Four of these stand in each sheet loader and hold up the ends of two guide shafts, on which squaring pins slide. Below is a horizontal steel tube, 50 mm wide with 38 mm of flat top and a 4 mm wall, whose single 13.5 mm hole can be reached by a screw from inside. Above is a bought shaft support with a foot of 70 × 24 mm and two M6 screws 56 mm apart along the tube. The shaft's axis is 35 mm above that foot and 130 mm above the tube. An air cylinder may push along the shaft, across the tube, with 754 N. At 30 machines a year, 120 are needed.

The two heights leave 130 − 35 = 95 mm for the pillar. I turn it as a spool from free-cutting steel, in one piece, so its end faces come out parallel without welding or later machining.

The flanges are 70 mm across, as long as the support's foot, and 10 mm thick. The neck is 38 mm. The two M6 threads, 28 mm from the axis, therefore run out through the flange and clear the neck by 6 mm.

If one pillar takes the cylinder's whole push, it bends with 754 × 0.130 = 98 N m. The neck, less its threaded bore, sees 18 N/mm². One M12 screw from below holds the pillar. Tilting over the edge of the tube's flat, 19 mm from the axis, pulls it with 5.2 kN, well within an M12's preload. Its thread is 24 mm deep.

The model, in build123d:

```python
"""Shaft pillar."""

from build123d import *

PX = (1, 0, 0)
NX = (-1, 0, 0)
PY = (0, 1, 0)
PZ = (0, 0, 1)
NZ = (0, 0, -1)
STAND, HANG = (Align.CENTER, Align.CENTER, Align.MIN), (Align.CENTER, Align.CENTER, Align.MAX)
PITCH = {3: 0.5, 4: 0.7, 5: 0.8, 6: 1, 8: 1.25, 10: 1.5, 12: 1.75, 20: 2.5}
CORE = {3: 2.5, 4: 3.3, 5: 4.2, 6: 5, 8: 6.8, 10: 8.5, 12: 10.2, 20: 17.5}


def row(count, pitch, middle=0):
    return [middle + (k - (count - 1) / 2) * pitch for k in range(count)]


LEG_W = 100
LONG_TIE_Z = 577
PIN_THREAD = 24
SHAFT_Z = 757
SUPPORT_RISE, SUPPORT_HOLES = 35, row(2, 56)  # SK25
PILLAR_Z = LONG_TIE_Z + LEG_W / 2
PILLAR_H, PILLAR_D, PILLAR_FLANGE_D, PILLAR_FLANGE = SHAFT_Z - SUPPORT_RISE - PILLAR_Z, 38, 70, 10


def place(x, y, z, up=PZ, along=None):
    """A place whose z points up and whose x points along."""
    return Location(Plane((x, y, z), x_dir=along or (PY if up in (PX, NX) else PX), z_dir=up))


def holes(d, depth, points, z=0, up=PZ):
    """Holes in the piece being built, sunk into a face that looks up; points without a height lie at z."""
    with Locations([place(*(*p, z)[:3], up) for p in points]):
        Cylinder(d / 2, depth, align=HANG, mode=Mode.SUBTRACT)


def blind_hole(d, depth, core, drilled, point, up):
    """A tapped or reamed blind hole with its core hole and drill point."""
    holes(d, depth, [point], up=up)
    holes(core, drilled, [point], up=up)
    with Locations(place(*point, up) * place(0, 0, -drilled, NZ)):
        Cone(core / 2, 0, 0.3 * core, align=STAND, mode=Mode.SUBTRACT)


def blind_thread(size, depth, point, up):
    blind_hole(size, depth, CORE[size], depth + 3 * PITCH[size], point, up)


def turned(profile):
    """A body of revolution about z from (diameter, z) points."""
    with BuildPart() as body:
        with BuildSketch(Plane.XZ):
            Polygon(*[(d / 2, z) for d, z in profile], align=None)
        revolve(axis=Axis.Z)
    return body.part


half = [(0, 0), (PILLAR_FLANGE_D - 2, 0), (PILLAR_FLANGE_D, 1), (PILLAR_FLANGE_D, PILLAR_FLANGE), (PILLAR_D, PILLAR_FLANGE)]
with BuildPart() as pillar:
    add(turned(half + [(d, PILLAR_H - z) for d, z in half[::-1]]))
    blind_thread(12, PIN_THREAD, (0, 0, 0), NZ)
    holes(6, PILLAR_FLANGE, [(x, 0) for x in SUPPORT_HOLES], PILLAR_H)

result = pillar.part
```
